- Last wheel of a four-stage fine-focus reduction inside a microscope's focus knob. It turns the sleeve that lifts the head.
- 2,000 a year.
- Datum: the sleeve's shoulder; outward is positive.
- Sleeve end: 7.96 mm in diameter, 3.6 mm long, with a flat 3.4 mm from the axis along its whole length. A bronze bush sits inside it, under a wall of only 1.15 mm at the flat.
- Driving pinion: 18 teeth, module 0.3, 20°, from 0 to 4 mm; its axis is 12.6 mm away.
- Room: a fixed bearing ends at -0.1 mm, and the next gear starts at 3.8 mm. Knob posts stand all round, no nearer than 11 mm to the axis.
- Torque: up to 1,300 N mm, when the knob is forced at an end stop and the train slips.
- Runs in grease at 5 to 40 °C.

With 12.6 mm between axes and an 18-tooth pinion, the wheel gets 66 teeth. It is 20.4 mm over the tips and passes the knob posts with 0.8 mm to spare.

This wheel sees the train's full torque: 1,300 / 9.9 = 131 N on a tooth. Nearly all the room between the shoulder and the next gear goes into its 3.5 mm thickness. The root stress is then 131 / (3.5 x 0.3 x 0.42) = about 300 MPa. Free-cutting brass would be near its yield point there, so the gear is 42CrMo4, bought quenched and tempered, then turned and hobbed.

The hole is broached to a D, 8 mm across with its flat 3.44 mm from the axis, so the flat carries the torque. There is no set screw: its hole would cut into the teeth. Retaining compound fills the 0.04 mm of play instead.

CAD program (FreeCAD, mm):

```python
"""Output gear."""

import math
import FreeCAD as App
import Part
from FreeCAD import Vector

PLAY = 0.04
SLEEVE_END = 8
SLEEVE_FLAT = 3.4
FINE_M = 0.3
LARGE = 66
GEAR_STEP = 3.8


def flank(m, teeth, backlash):
    """(radius, half the tooth's angle) from root to tip, 20 degrees pressure angle."""
    r, involute = m * teeth / 2, lambda a: math.tan(a) - a
    base = r * math.cos(math.radians(20))
    half = (math.pi * m - 2 * backlash) / (4 * r) + involute(math.radians(20))
    return [(q, half - involute(math.acos(min(1, base / q))))
            for q in (r - 1.25 * m, r - 0.8 * m, r - 0.4 * m, r, r + m / 2, r + m)]


def toothed_prism(m, teeth, height, backlash=0.1):
    """Hobbed teeth, one of them on +x."""
    side = flank(m, teeth, m * backlash)
    tooth = [(q, -a) for q, a in side] + side[::-1]
    points = []
    for k in range(teeth):
        turn = 2 * math.pi * k / teeth
        points += [Vector(q * math.cos(a + turn), q * math.sin(a + turn), 0) for q, a in tooth]
    return Part.Face(Part.makePolygon(points + points[:1])).extrude(Vector(0, 0, height))


def chamfer_envelope(m, teeth, height, edge):
    """Two 45 degree cones, wide at mid-height, that chamfer the tips of the teeth."""
    r = m * (teeth + 2) / 2 - edge
    section = Part.makePolygon([
        Vector(0, 0, 0),
        Vector(r, 0, 0),
        Vector(r + height / 2, 0, height / 2),
        Vector(r, 0, height),
        Vector(0, 0, height),
        Vector(0, 0, 0),
    ])
    envelope = Part.Face(section).revolve(Vector(0, 0, 0), Vector(0, 0, 1), 360)
    # The seam goes in a gap between two teeth
    return envelope.rotated(Vector(0, 0, 0), Vector(0, 0, 1), 180 / teeth)


def keyed_hole(d, flat, height):
    """A hole with a flat on its +x side."""
    y = math.sqrt((d / 2) ** 2 - flat ** 2)
    start, end = Vector(flat, y, 0), Vector(flat, -y, 0)
    arc = Part.Arc(start, Vector(-d / 2, 0, 0), end).toShape()
    line = Part.LineSegment(end, start).toShape()
    return Part.Face(Part.Wire([arc, line])).extrude(Vector(0, 0, height))


height = GEAR_STEP - 0.3
gear = toothed_prism(FINE_M, LARGE, height)
gear = gear.common(chamfer_envelope(FINE_M, LARGE, height, 0.15))
gear = gear.cut(keyed_hole(SLEEVE_END, SLEEVE_FLAT + PLAY, GEAR_STEP))

result = gear
Part.show(result)
```
